A flat link in a mower's deck lift turns on a bolt at each end. This is the bearing for one such joint.

1. The link is steel, 6 mm thick, with a reamed 13 mm hole; its faces are painted.
2. An M8 bolt passes through a crank, then the joint, and ends in a lock nut. On two of the joints this is tightened fully; the link must still turn, with 0.5 mm free on each side before paint.
3. The link must not slip off over the nut.
4. It carries up to 500 N and swings slowly through 56°, a few times an hour.
5. Grass juice, rain and dust reach the joint, and nobody will grease it.
6. The machine has four of these joints; 1,600 bushes a year.

A tight nut and a free link go together only if the bolt clamps something longer than the link is thick. The bush's running length is therefore 7 mm for a 6 mm link, which gives the 0.5 mm on each side.

It is turned from phosphor bronze, which runs on steel without greasing at this slow swing. The outside is 12.9 mm, 0.1 mm under the link's hole. At 500 N the pressure is 500 / (12.9 x 6) = 6.5 MPa.

A 17 mm flange, 2 mm thick, sits at the nut's end. It retains the link and gives the nut a broad seat, so no separate washer is needed. The bore is 8.2 mm for the M8 bolt. A 0.4 mm chamfer at the plain end helps the bush into the link.

The model, in CadQuery:

```python
"""Tie bush."""

import cadquery as cq

LINK_T, BUSH_FLANGE_T = 6, 2
CLOSE_GAP = 0.5  # on each side: single links run close
BUSH_D = {8: 13, 10: 17, 16: 25}  # a pivot bush's running diameter, by its bolt
BUSH_FLANGE_D = {8: 17, 10: 23, 16: 31}

CLOSE_BUSH_L, BUSH_PLAY = LINK_T + 2 * CLOSE_GAP, 0.1


def pivot_bush(bolt, length):
    """The bolt clamps it, and a link turns on it; z = 0 is the end that bears on the work."""
    r, rim, top = (BUSH_D[bolt] - BUSH_PLAY) / 2, BUSH_FLANGE_D[bolt] / 2, length + BUSH_FLANGE_T
    bore = (bolt + (0.2 if bolt < 16 else 0.5)) / 2
    return (
        cq.Workplane("XZ")
        .polyline([(bore, 0), (r - 0.4, 0), (r, 0.4), (r, length), (rim, length), (rim, top), (bore, top)])
        .close()
        .revolve(360, (0, 0, 0), (0, 1, 0))
    )


result = pivot_bush(8, CLOSE_BUSH_L)
```
